This housing carries a robot vacuum's right drive wheel and swings as its suspension arm. Datum: wheel axis; x forward, y up, z outboard from the motor's mounting face; mm.

- Motor: inboard at (53.6, 6.6); boss 6.4; two M2.5 screws 17 apart, square to the gear row.
- Idlers, 29.5 across: 2 mm pins, knurled for 2 mm at the end that the case grips, at (35.7, 4.4) and (17.9, 2.2), lower faces z 2.4 and 6.4. An equal output gear turns on the datum.
- Axle bearings 5 x 11 x 5, starting at z -9.5 and -3.
- Pivot: 4 mm pin at (59, -12), between lugs at z -19.8 and 16.7.
- Lid: seat z 14.3, 2.2 mm screws at (-19, 18.5), (52, 30.5), (27, -18.5). A stop roof lies at y 21.7 above the first; a 13 N spring loops round the second.
- Wheel: z -18 to -1, its dish open outboard.

Load: 17 N at the tyre. Dust, hair. 50,000 yearly.

The case must hold gear centres while the wheel pushes it against its stop with up to 17 x 59 / 78 = 13 N, less about 7 N that the spring takes. Glass-filled nylon is stiff enough at walls of about 2 mm, and moulding forms every seat in one piece. The walls clear the gear tips by 0.8 mm.

The bearing tube reaches 9.5 mm inboard, into the wheel's dish. The wheel's middle is then only 2.5 mm from the centre of the inner bearing. A 1.5 mm shoulder parts the two seats.

The pivot sleeve is 35.8 mm long, nearly the full width between the lugs, to keep the wheel upright. Draft over that length would open the hole by 0.4 mm a side, so it is cored small and drilled to 4.2 mm.

Two of the lid's three screw ears do double duty. One has a 3.2 mm radius that meets the stop roof. The spring's ear has no rib, which leaves its boss free for the loop. Pin holes are 1.98 mm, for a press fit.

The part in CadQuery (millimetres):

```python
"""Right gear case."""

import math
import cadquery as cq

SIDES = (-1, 1)  # left, right
DRAFT, ROUND_DRAFT = 0.6, 1  # degrees; the second for round walls that shrink onto their cores
TAPER, ROUND_TAPER = (math.tan(math.radians(a)) for a in (DRAFT, ROUND_DRAFT))
WALL = 2.5
THIN = 2.0
TIGHT = 0.08  # interference of a knurled or grooved pin in plastic
BOND = 0.12  # room for the adhesive in a moulded seat
SMALL_BOSS = 5.5
SMALL_PILOT = 1.7
MODULE = 0.6
PINION_TEETH = 12
WHEEL_TEETH = 48
STAGE = MODULE * (PINION_TEETH + WHEEL_TEETH) / 2
CLUSTER_AT = (2.4, 6.4)
CASE_R, CASE_RIM, PIN_D, PIN_BOSS, END_FLOAT = 17.7, 14.3, 2, 5, 0.2
PIN_PRESSED = PIN_D - TIGHT / 4
MOTOR_SCREW = 8.5
MOTOR_BOSS = 6.4
TYRE_R = 34
ARM_X, GEAR_LINE, MOTOR_END_R = 124.5, 7, 13.5  # the gear case's face (z = 0 here), from the robot's middle, as is SLEEVE_X; slope of its row of gears
PIVOT_Y, PIVOT_Z, PIVOT_D, SLEEVE_D, SLEEVE_X = 59, 22, 4, 9, 105
STOP_LUG, SPRING_PEG, KEEL_BOSS, EAR_R = (-19, 52.5), (52, 64.5), (27, 15.5), 3.2  # forward of the wheel axis and up from the floor, as are PIVOT_Y and PIVOT_Z; on_arm() turns them into x and y
WHEEL_BEARINGS = (-9.5, -3)


def polar(r, angle, centre=(0, 0)):
    return centre[0] + r * math.cos(math.radians(angle)), centre[1] + r * math.sin(math.radians(angle))


def heading(a, b):
    return math.degrees(math.atan2(b[1] - a[1], b[0] - a[0]))


def girdle(plane, inset):
    """The outline of a band drawn round the row of gears, which runs along the plane's x."""
    first, motor = (2 * STAGE, 0), (3 * STAGE, 0)
    r, end_r = CASE_R - inset, MOTOR_END_R - inset
    lean = math.degrees(math.acos((CASE_R - MOTOR_END_R) / STAGE))
    return (
        plane.moveTo(0, r)
        .threePointArc((-r, 0), (0, -r))
        .lineTo(first[0], -r)
        .threePointArc(polar(r, -(90 + lean) / 2, first), polar(r, -lean, first))
        .lineTo(*polar(end_r, -lean, motor))
        .threePointArc((motor[0] + end_r, 0), polar(end_r, lean, motor))
        .lineTo(*polar(r, lean, first))
        .threePointArc(polar(r, (90 + lean) / 2, first), (first[0], r))
        .close()
    )


def lobes(z0, z1, inset0, inset1):
    base = cq.Workplane(cq.Plane((0, 0, z0), (*polar(1, GEAR_LINE), 0), (0, 0, 1)))
    return girdle(girdle(base, inset0).workplane(offset=z1 - z0), inset1).loft(ruled=True)


def bar(a, b, width, z0, z1):
    """A round-ended rib from a to b."""
    length, angle = math.dist(a, b) + width, heading(a, b)
    shrink = 2 * (z1 - z0) * TAPER
    return (
        cq.Workplane("XY", origin=((a[0] + b[0]) / 2, (a[1] + b[1]) / 2, z0))
        .slot2D(length, width, angle)
        .workplane(offset=z1 - z0)
        .slot2D(length - shrink, width - shrink, angle)
        .loft(ruled=True)
    )


def turned(profile, at):
    """A profile of (radius, z) points revolved about the upright through at."""
    return cq.Workplane("XZ", origin=(*at, 0)).polyline(profile).close().revolve(360, (0, 0, 0), (0, 1, 0))


def post(at, d, z0, z1, taper=TAPER):
    """A round post, d across at z0, that narrows toward z1."""
    return turned([(0, z0), (d / 2, z0), (d / 2 - abs(z1 - z0) * taper, z1), (0, z1)], at)


def disc(at, d, z0, z1):
    return cq.Workplane("XY", origin=(*at, z0)).circle(d / 2).extrude(z1 - z0)


def boss(at, d, root, tip):
    """A screw boss, d across at its tip."""
    return post(at, d, tip, root, -TAPER)


def bore(at, d, mouth, end, lead=0.3, taper=0.0):
    """A hole with a lead-in chamfer at its mouth."""
    return turned([(0, mouth), (d / 2 + lead, mouth), (d / 2, mouth + math.copysign(lead, end - mouth)), (d / 2 - abs(end - mouth) * taper, end), (0, end)], at)


def cored(at, d, mouth, end):
    """A hole with draft, d across where a screw's thread grips it."""
    return bore(at, d + 0.1, mouth, end, taper=TAPER)


def on_arm(y, z):
    return y, z - TYRE_R


# Motor, two clusters, axle.
motor, *pins, axle = [polar(k * STAGE, GEAR_LINE) for k in (3, 2, 1, 0)]
stop, hook, keel, pivot = on_arm(*STOP_LUG), on_arm(*SPRING_PEG), on_arm(*KEEL_BOSS), on_arm(PIVOT_Y, PIVOT_Z)
# Each lid screw, and where its ear starts in the case's wall.
ears = [(stop, polar(11, heading(stop, pivot), stop)), (hook, polar(11.5, -100, hook)), (keel, polar(5, 90 + GEAR_LINE, keel))]
inner, outer = WHEEL_BEARINGS
toward = polar(8, heading(pivot, motor), pivot)
sleeve_end = SLEEVE_X - ARM_X

case = lobes(0, CASE_RIM, -0.1, CASE_RIM * ROUND_TAPER - 0.1)

for k, (at, root) in enumerate(ears):
    case = case.union(bar(at, root, 2 * EAR_R, 0, THIN)).union(boss(at, SMALL_BOSS, THIN, CASE_RIM))
    if k != 1:  # the spring hooks round the second
        case = case.union(bar(at, root, THIN, THIN, CASE_RIM - 0.5))

case = (
    case.union(bar(pivot, toward, SLEEVE_D - 1, 0, THIN))
    .union(bar(pivot, toward, WALL, THIN, CASE_RIM - 0.5))
    .union(post(pivot, SLEEVE_D, 0, CASE_RIM + THIN))
    .union(post(pivot, SLEEVE_D, 0, sleeve_end))
)

# Floor and wall of the gear case; its motor sits under z = 0.
case = case.cut(lobes(THIN, CASE_RIM, THIN + 0.1, THIN + 0.1 - (CASE_RIM - THIN) * ROUND_TAPER))
for at, level in zip(pins, CLUSTER_AT):
    case = case.union(boss(at, PIN_BOSS, THIN, level - END_FLOAT))
    case = case.cut(bore(at, PIN_PRESSED, level - END_FLOAT, 0))
case = case.cut(disc(motor, MOTOR_BOSS + 0.1, 0, THIN))
for s in SIDES:
    case = case.cut(disc(polar(s * MOTOR_SCREW, 90 + GEAR_LINE, motor), 2.8, 0, THIN))

case = (
    case.union(post(axle, 15.4, 0, inner))
    .cut(bore(axle, 11 + BOND, THIN, outer))
    .cut(bore(axle, 11 + BOND, inner, inner + 5))
    .cut(disc(axle, 9, inner, outer))
    .cut(bore(pivot, PIVOT_D + 0.2, CASE_RIM + THIN, sleeve_end))
)
for at, _ in ears:
    case = case.cut(cored(at, SMALL_PILOT, CASE_RIM, 0))

result = case
```
